A mandrel is lowered by hand into the cores of heavy film rolls and grips them from inside. This part closes its lower end and leads it in.

- Mandrel tube: 145 mm outside, 125 mm bore. Three slots 15.6 mm wide, 120 degrees apart, run out through its end.
- Core: 152.4 mm bore, cardboard or plastic, seldom exactly under the mandrel.
- An M16 threaded rod on the axis ends in this part. It pushes outward, away from the tube, with up to 11.5 kN.
- Inside, moving jaws come to within 32 mm of the tube's end.
- At its lowest the tube's end is 89 mm above the floor.
- The mandrel also tilts level, with this end 800 mm from the tilt axis, so mass here counts.
- It must come out for service of the jaws.
- 30 a year.

The slots leave the tube's end as three loose staves, so the nose has to tie them together as well as guide. A spigot of 124.8 mm diameter and 30 mm length fits the bore and stays 2 mm clear of the jaws. Six M8 screws enter it radially, two in each stave, well away from the slots. They share the rod's 11.5 kN at 1.9 kN each.

Outside, the nose keeps the tube's 145 mm for 8 mm and then tapers to 96 mm. The tip still finds a 152.4 mm core when it is 28 mm off centre. The nose is 50 mm long, which leaves 39 mm above the floor.

Aluminium 6061-T6 makes it about 2.6 kg; steel would add 5 kg at the worst place. The M16 rod gets 30 mm of thread, ample in aluminium. The shape is round throughout, so it is turned from bar, then drilled and tapped.

CAD program (CadQuery, mm):

```python
"""Mandrel nose."""

import math
import cadquery as cq

END_PLAY = 0.2
LEAD = 1
PITCH = {5: 0.8, 6: 1, 8: 1.25, 10: 1.5, 12: 1.75, 16: 2, 20: 2.5}
MANDREL_D = 145
MANDREL_WALL = 10
POST_IN = 30
NOSE_SPIGOT, NOSE_L, NOSE_TIP, NOSE_SCREWS = 30, 50, 96, [a + s for a in (30, 150, 270) for s in (-25, 25)]

MANDREL_PILOT = MANDREL_D - 2 * MANDREL_WALL - END_PLAY


def turned(points):
    """A round piece about z, from the corners (diameter, z) of half its section."""
    return cq.Workplane("XZ").polyline([(d / 2, z) for d, z in points]).close().revolve(360, (0, 0), (0, 1))


def tap_drill(d):
    return round(d - PITCH[d] + 0.01, 1)


def tapped(d, depth):
    """A blind tapped hole along -z of the origin; its tap drill goes on past the thread, to a point."""
    drill, end = tap_drill(d), -depth - 3 * PITCH[d]
    tip = drill / 2 / math.tan(math.radians(70))
    return turned([(0, 2), (d, 2), (d, -depth), (drill, -depth), (drill, end), (0, end - tip)])


result = turned([
    (0, NOSE_SPIGOT),
    (MANDREL_PILOT - 2 * LEAD, NOSE_SPIGOT),
    (MANDREL_PILOT, NOSE_SPIGOT - LEAD),
    (MANDREL_PILOT, 0),
    (MANDREL_D, 0),
    (MANDREL_D, -8),
    (NOSE_TIP, -NOSE_L),
    (0, -NOSE_L),
])

screw = tapped(8, 18).rotate((0, 0, 0), (0, 1, 0), 90).translate((MANDREL_PILOT / 2, 0, NOSE_SPIGOT / 2))
for a in NOSE_SCREWS:
    result = result.cut(screw.rotate((0, 0, 0), (0, 0, 1), a))

result = result.cut(tapped(16, POST_IN + 3).translate((0, 0, NOSE_SPIGOT)))
```
